Carton dust settles on a lift column and must not follow it down into the cabinet, where rails and a ball screw run.

- The column moves up and down at 100 mm/s through a steel cover, which keeps 3 mm away from it all round.
- Column section: 125 mm square, 8 mm corner radii. Front and back each have four flutes, 3 mm wide and 1.5 mm deep, at 36 and 48 mm from the middle. Left and right have a groove 48 mm wide and 12.5 mm deep.
- In each groove stands a steel rail, 20 mm wide with waisted flanks, its face 64.5 mm from the axis.
- Painted faces and rails must not be scratched.
- Below the cover there are 4.2 mm of free height.
- The part is replaced when worn, with the column's upper end bare. 300 a year, plus spares.

Felt wipes paint and steel without marking either, and holds back dust in a 3 mm gap. A rubber lip would need a mould for this contour; felt is simply laser-cut from sheet.

The piece is a 160 mm square, 3 mm thick, with 10 mm corners. That leaves at least 12 mm beyond the cover's opening for bonding it to the underside (11.75 mm where the cover stands off centre), and 1.2 mm of the free height below.

Its opening copies the whole moving section, flutes and waisted rails included, drawn 0.8 mm smaller all round. Centred on the column, the felt presses lightly on every face, also at the bottom of the flutes, where a straight edge would let dust through.

A bite of 0.3 mm would be too little. The screws' play (M4 in the cover's 4.5 mm holes, M6 in 7 mm holes under the cabinet) lets the cover stand 0.25 + 0.5 = 0.75 mm off centre, which would open a gap of 0.45 mm on one side; and an extruded column can be some 0.4 mm a side under size. Together these make 1.15 mm, which even 0.8 mm of bite doesn't cover. So the felt is bonded with a slow adhesive, which sets with the cover screwed down and the column at rest in the opening, so that the column centres the felt. That takes out the screws' play, and on the smallest column 0.8 - 0.4 = 0.4 mm of bite is left.

The part in build123d (millimetres):

```python
"""Column wiper. Bonded under the roof, it shuts the gap round the column and wipes it and the rails."""

import math
from build123d import *

COLUMN = 125
COLUMN_R = 8
GROOVE_W, GROOVE_DEPTH, FLUTES, FLUTE_W, FLUTE_DEPTH = 48, 12.5, (36, 48), 3, 1.5
RAIL_W = 20
RAIL_H = 17.5
RAIL_SEAT = 3
RAIL_X = COLUMN / 2 - GROOVE_DEPTH - RAIL_SEAT
WIPER = 160
WIPER_T = 3
WIPER_BITE = 0.8  # the column can be 0.4 a side under size; it centres the felt while the bond sets


def R(radius):
    """A corner that is rounded."""
    return "round", radius


def corners(x, y, at=(0, 0)):
    return [(at[0] + a * x, at[1] + b * y) for a, b in ((1, 1), (-1, 1), (-1, -1), (1, -1))]


def eased(before, corner, after, how):
    """The points that take a corner's place: itself, a chamfer's ends, or an arc's ends and middle."""
    if how is None:
        return [corner]
    u, v = (before - corner).normalized(), (after - corner).normalized()
    if how[0] == "chamfer":
        return [corner + u * how[1], corner + v * how[1]]
    half = math.radians(u.get_angle(v)) / 2
    middle = corner + (u + v).normalized() * (how[1] / math.sin(half) - how[1])
    return [corner + u * (how[1] / math.tan(half)), middle, corner + v * (how[1] / math.tan(half))]


def outline(points, plane=Plane.XY):
    """The face within corners (x, y) or (x, y, R(..))."""
    spots, edges = [Vector(p[0], p[1]) for p in points], []
    runs = [eased(spots[k - 1], spots[k], spots[(k + 1) % len(spots)], p[2] if len(p) > 2 else None) for k, p in enumerate(points)]
    for run, following in zip(runs, runs[1:] + runs[:1]):
        if len(run) > 1:
            edges.append(Edge.make_three_point_arc(*run) if len(run) == 3 else Edge.make_line(*run))
        if (run[-1] - following[0]).length > 1e-6:
            edges.append(Edge.make_line(run[-1], following[0]))
    return plane * Face(Wire(edges))


def block(size, at=(0, 0, 0), radius=0, mode=Mode.ADD):
    """A box that stands on its place, with round upright edges if it has a radius."""
    extrude(outline([(*p, R(radius) if radius else None) for p in corners(size[0] / 2, size[1] / 2, at)], Plane.XY.offset(at[2])), amount=size[2], dir=(0, 0, 1), mode=mode)


def mirrored(half):
    """A whole outline from the corners of its right half."""
    return half + [(-p[0], *p[1:]) for p in half[::-1]]


def column_outside():
    h, floor = COLUMN / 2, COLUMN / 2 - GROOVE_DEPTH
    flutes = [p for x in FLUTES for p in ((x - FLUTE_W / 2, h), (x - FLUTE_W / 2, h - FLUTE_DEPTH, R(0.5)), (x + FLUTE_W / 2, h - FLUTE_DEPTH, R(0.5)), (x + FLUTE_W / 2, h))]
    quarter = [*flutes, (h, h, R(COLUMN_R)), (h, GROOVE_W / 2, R(1)), (floor, GROOVE_W / 2, R(1))]
    return mirrored(quarter + [(p[0], -p[1], *p[2:]) for p in quarter[::-1]])[::-1]


def rail_outline(play=0):
    w, n, h = RAIL_W / 2 + play, 7.3 + play, RAIL_H
    return [(y, x) for x, y in mirrored([(w, -play), (w, 0.45 * h), (n, 0.58 * h), (n, 0.68 * h), (w, 0.8 * h), (w, 0.95 * h + play), (w - 0.9, h + play)])]


with BuildSketch() as way:
    add(outline(column_outside()[::-1]))
    with PolarLocations(RAIL_X, 2):
        add(outline(rail_outline()))
    offset(amount=-WIPER_BITE)
with BuildPart() as wiper:
    block((WIPER, WIPER, WIPER_T), radius=10)
    extrude(way.sketch, amount=WIPER_T, dir=(0, 0, 1), mode=Mode.SUBTRACT)

result = wiper.part
```
